This piece is the seat of a rubber stop that catches a simulator's deck if a drive link breaks. Datum: the stop's axis, x right, y forward.

- Stop: 50 mm across, with an M10 stud 10 mm long; 13 kN down.
- First support: the top of a leaning plate, from x = −23 to 39 and y = 14 to 24.
- Second support: the top edge of an upright cheek, x = 39 to 47, running forward from y = 19.
- A gearbox must lift out vertically in front. It takes up the room ahead of y = 27, as far right as x = 21. Only the end of its shaft reaches further back, to y = 19, between x = −51.5 and −26.5.
- Nothing may stand out beyond x = 47, where a guard passes.
- Need: 60 a year, for indoor use.

Both supports lie ahead of the load, so the seat works as a short bracket that overhangs to the rear. It is laser cut from 10 mm S355 and tapped M10 through its full thickness for the stud.

The main field runs from x = −25 to 47 and y = −25 to 25. It carries the whole stop, ends 2 mm short of the gearbox's path in front and stays 1.5 mm to the right of the shaft's end. On the right, a 20 mm wide tongue goes on to y = 50. It passes 6 mm beside the gearbox and gives 31 mm of cheek to weld to, which holds the front down when the stop presses on the rear.

At the leaning plate's rear edge, 14 mm from the load, the bending stress is 13,000 × 14 / 1,200 = about 150 MPa. Corners are rounded to 6 mm.

The part in CadQuery (millimetres):

```python
"""Buffer cap. Origin under the buffer. The reducer lifts out past its front edge."""

import cadquery as cq

PEDESTAL = 100
HEAD_T = 10
BUFFER_D = 50
REAR_BUFFER_X = 3

r, edge = BUFFER_D / 2, PEDESTAL / 2 - REAR_BUFFER_X
cap = (
    cq.Workplane("XY")
    .polyline([(-r, -r), (edge, -r), (edge, 2 * r), (edge - 20, 2 * r), (edge - 20, r), (-r, r)])
    .close()
    .extrude(HEAD_T)
    .edges("|Z")
    .fillet(6)
    .faces(">Z")
    .workplane(origin=(0, 0, 0))
    .hole(10)  # tapped M10
)

result = cap
```
